- Links a stamp's hood to the axle of its turning die. Datum: centre of the yoke's top face, at rest.
- Axle: 2.5 x 72 mm wire with 0.5 mm chamfers, 52.3 mm below the datum, pushed in from one end. It must turn freely.
- Legs of the frame: each has a hollow, 7.9 mm wide, 32.4 to 36.8 mm from the centre, that narrows downwards by 0.6 degrees a side. It starts 26 mm below the datum, and at full stroke leaves room down to 3.5 mm below the axle's centre.
- Hood: presses down 33 mm from the centre at each end, in notches for a 7.5 mm wide part. Its two hooks, 8 mm wide, catch 10.2 mm down, 9.5 mm to front and back.
- Spring: 15 mm outside, 13.2 mm inside, pushes up in the middle with up to 15.7 N.
- Stroke 25.3 mm. At its end, fixed ribs stand 10.4 mm below the datum near the middle, and the legs' tops 6.7 mm below it from 31.2 mm outwards; from 34.6 mm outwards the hollows' walls rise to 0.7 mm below it.
- Load: 60 N an end. Yearly need: 200,000.

The hood pushes right above the hollows, so the arms go straight down from there and the bridge between them carries only the spring. That is light work for ABS, moulded with two slides for the arms' outer faces and eyes.

The bridge is a channel with a 1.8 mm top. It is 19 mm wide and 10 mm deep round the spring, where bending is greatest and the hooks catch. Its underside rises towards the ends and clears the legs' tops by 0.4 mm at full stroke. A ring of 12.8 mm centres the spring.

Each arm tapers with the hollow, from 7.5 x 3.5 mm to about 6.4 x 3 mm at the eye, and the hollow keeps it from swaying. The eyes are 2.7 mm and countersunk on the outside, so the wire finds its way into the first. It meets the second from inside, where its own chamfer leads it in if it is no more than 0.6 mm out of line. Bearing pressure is 60 / (2.5 x 2.5) = 9.6 MPa.

CAD program (OpenSCAD, mm):

```openscad
// Yoke.

$fn = 96;

PLAY = 0.2;  // running clearance between mouldings
DRAFT = 0.6;
WALL = 1.6;
ROOT_R = 0.5;
LEAD_IN = 0.4;
THROUGH = 120;
AXLE_D = 2.5;
AXLE_Z = 29.7;
BORE = AXLE_D + PLAY;  // the wire runs in the yoke's eyes
HOOK_W = 8;
YOKE_TOP = 82;
YOKE_W = 19;
YOKE_H = 10;
YOKE_END_H = 5.4;
YOKE_T = 1.8;
YOKE_CHAMFER = 1;
// width and thickness at the top
ARM_W = 7.5;
ARM_T = 3.5;
EYE_R = 3;
ARM_OUT = 36.1;
SPIGOT_D = 12.8;
SPIGOT_T = 1.2;
SPIGOT_H = 4;

end = ARM_OUT + 1;
neck = ARM_OUT - ARM_T;
drop = YOKE_TOP - AXLE_Z;
slope = (YOKE_W - ARM_W) / 2 / (neck - HOOK_W);
root_steps = 12;
eps = 0.01;

// How far a drafted wall leans over a height
function lean(h) = h * tan(DRAFT);

// The ring that centres an end of the spring, hanging from z = 0
module spigot() {
    outer = SPIGOT_D / 2;
    inner = outer - SPIGOT_T;
    taper = SPIGOT_H * tan(1);
    rotate_extrude()
        polygon([
            [inner, eps], [inner, 0], [inner + taper, -SPIGOT_H],
            [outer - taper, -SPIGOT_H], [outer, 0], [outer, eps]
        ]);
}

// A channel that narrows from the hooks to its ends at +-x
module outline(x, y_end, y_middle) {
    polygon([
        [x, -y_end], [x, y_end], [HOOK_W, y_middle], [-HOOK_W, y_middle],
        [-x, y_end], [-x, -y_end], [-HOOK_W, -y_middle], [HOOK_W, -y_middle]
    ]);
}

// Thin layer with its top at z, its outline grown by d
module layer(z, d) {
    translate([0, 0, z - eps])
        linear_extrude(eps)
            offset(delta = d)
                children();
}

// Cross-section of an arm, chamfered at the top and round at the eye
module arm_section() {
    eye_y = ARM_W / 2 - lean(drop) - EYE_R / cos(DRAFT);
    hull()
        for (side = [-1, 1]) {
            translate([side * eye_y, -drop])
                circle(r = EYE_R);
            polygon([
                [0, 0],
                [side * (ARM_W / 2 - YOKE_CHAMFER), 0],
                [side * (ARM_W / 2 - YOKE_CHAMFER * sin(DRAFT)),
                 -YOKE_CHAMFER * cos(DRAFT)]
            ]);
        }
}

module arm_flanks() {
    rotate([90, 0, 90])
        linear_extrude(2 * end, center = true)
            arm_section();
}

module bar() {
    intersection() {
        arm_flanks();
        translate([-end - 1, -YOKE_W / 2, -YOKE_H])
            cube([2 * end + 2, YOKE_W, YOKE_H + 1]);
    }
}

// Bridge: a channel that is widest and deepest round the spring
module bridge() {
    levels = [
        [0, -YOKE_CHAMFER],
        [-YOKE_CHAMFER * cos(DRAFT), -YOKE_CHAMFER * sin(DRAFT)],
        [-YOKE_H + eps, -lean(YOKE_H)]
    ];
    hull()
        for (level = levels)
            layer(level[0], level[1])
                outline(end, ARM_W / 2 - slope * (end - neck), YOKE_W / 2);
    bar();
}

// The channel's hollow, rounded where its walls meet the roof
module hollow() {
    root_in = ROOT_R / cos(DRAFT) - lean(ROOT_R);
    levels = concat(
        [[YOKE_H, lean(YOKE_H)]],
        [for (i = [0 : root_steps])
            let (a = DRAFT + (90 - DRAFT) * i / root_steps)
            [ROOT_R * (1 - sin(a)), ROOT_R * cos(a) - root_in]]
    );
    hull()
        for (level = levels)
            layer(-YOKE_T - level[0], level[1])
                outline(neck, ARM_W / 2 - WALL, YOKE_W / 2 - WALL);
}

module below_ends() {
    for (side = [0, 1])
        mirror([side, 0, 0])
            rotate([90, 0, 0])
                linear_extrude(2 * YOKE_W, center = true)
                    polygon([
                        [HOOK_W, -YOKE_H], [HOOK_W, -YOKE_H - 1],
                        [end, -YOKE_H - 1], [end, -YOKE_END_H]
                    ]);
}

// Arms that run in the legs' hollows
module arm() {
    bottom = drop + EYE_R + 1;
    intersection() {
        arm_flanks();
        rotate([90, 0, 0])
            linear_extrude(2 * ARM_W, center = true)
                polygon([
                    [neck - lean(1), 1], [neck + lean(bottom), -bottom],
                    [end + 1, -bottom], [end + 1, 1]
                ]);
    }
}

// Countersunk eye for the axle
module eye() {
    csk_r = BORE / 2 + LEAD_IN;
    translate([ARM_OUT, 0, -drop])
        rotate([0, -90, 0]) {
            translate([0, 0, -eps])
                cylinder(d = BORE, h = ARM_T + eps);
            translate([0, 0, -eps])
                cylinder(r1 = csk_r + eps * tan(41), r2 = 0,
                         h = csk_r / tan(41) + eps);
        }
}

// Space between the outer faces of the arms, chamfered at the top
module envelope() {
    rotate([90, 0, 0])
        linear_extrude(THROUGH, center = true)
            polygon([
                [-ARM_OUT, -THROUGH / 2], [ARM_OUT, -THROUGH / 2],
                [ARM_OUT, -YOKE_CHAMFER], [ARM_OUT - YOKE_CHAMFER - 1, 1],
                [-ARM_OUT + YOKE_CHAMFER + 1, 1], [-ARM_OUT, -YOKE_CHAMFER]
            ]);
}

module yoke() {
    difference() {
        intersection() {
            union() {
                difference() {
                    bridge();
                    hollow();
                    below_ends();
                }
                translate([0, 0, -YOKE_T])
                    spigot();
                arm();
                mirror([1, 0, 0])
                    arm();
            }
            envelope();
        }
        eye();
        mirror([1, 0, 0])
            eye();
    }
}

yoke();
```
